Cartons of up to 15 kg hang from a flat aluminium plate, 400 × 230, by vacuum. We need the soft layer that seals between the plate and the carton's top, which has tape, seams and dents.

Air is drawn through thirty 1.2 mm holes in the plate. They form two groups, centred 112 either side of the middle, each three across and five along at a pitch of 36. Expect 40 kPa at work. The layer should hold at least four times the heaviest carton. Four screws must stay reachable from below at (±15, ±15); their heads sit in 11 mm recesses. The smallest carton top is 450 × 300.

It wears and will be replaced on site, so order spares beyond the 100 a year for new machines. The hall is dusty.

Each small hole gets a cell of its own, so a dent costs one cell, and a seam those that it crosses, and not the whole grip. At a pitch of 36, cells of 28 mm leave 8 mm of foam between neighbours to seal on. Thirty of them at 40 kPa hold 30 × 616 mm² × 0.04 N/mm² = 739 N. A 15 kg carton weighs 147 N, so the factor is five. A carton's middle seam can run under a whole row of six cells. If all six leak, the other 24 hold 591 N at the same 40 kPa: still four times the carton, but only just.

The material is closed-cell foam, because open cells would leak sideways. It is 10 mm thick, to follow tape and dents. The pad measures 396 × 226, which keeps its edge 2 mm inside the plate's, where it is less likely to be peeled off. Four 13 mm holes let a key reach the screws without removing the pad.

Outline and all holes are cut in one stroke of a steel-rule die. That tool is cheap, and makes every spare alike. The pad is bonded to the plate.

The model, in build123d:

```python
"""Foam pad."""

from functools import cache
from build123d import *

SINK = {3: 6, 4: 7.5, 5: 9.5, 6: 11, 8: 14, 10: 18}
BLOCK_SCREW = 15  # each way from the middle
PLATE = (400, 230, 10)
FOAM, FOAM_T, FOAM_ACCESS = (PLATE[0] - 4, PLATE[1] - 4), 10, SINK[6] + 2
FOAM_R = 6
EJECTOR_X = 112
SUCTION_PITCH = (36, 36)
SUCTION_COUNT = (3, 5)
FOAM_HOLE = 28


def corners(x, y):
    return [(x, y), (-x, y), (-x, -y), (x, -y)]


def suction_spots():
    (dx, dy), (nx, ny) = SUCTION_PITCH, SUCTION_COUNT
    return [(side * EJECTOR_X + (i - (nx - 1) / 2) * dx, (j - (ny - 1) / 2) * dy) for side in (1, -1) for i in range(nx) for j in range(ny)]


@cache
def make_foam_pad():
    with BuildPart() as pad:
        with BuildSketch():
            RectangleRounded(*FOAM, FOAM_R)
            with Locations(*suction_spots()):
                Circle(FOAM_HOLE / 2, mode=Mode.SUBTRACT)
            with Locations(*corners(BLOCK_SCREW, BLOCK_SCREW)):
                Circle(FOAM_ACCESS / 2, mode=Mode.SUBTRACT)
        extrude(amount=FOAM_T)
    return pad.part


result = make_foam_pad()
```
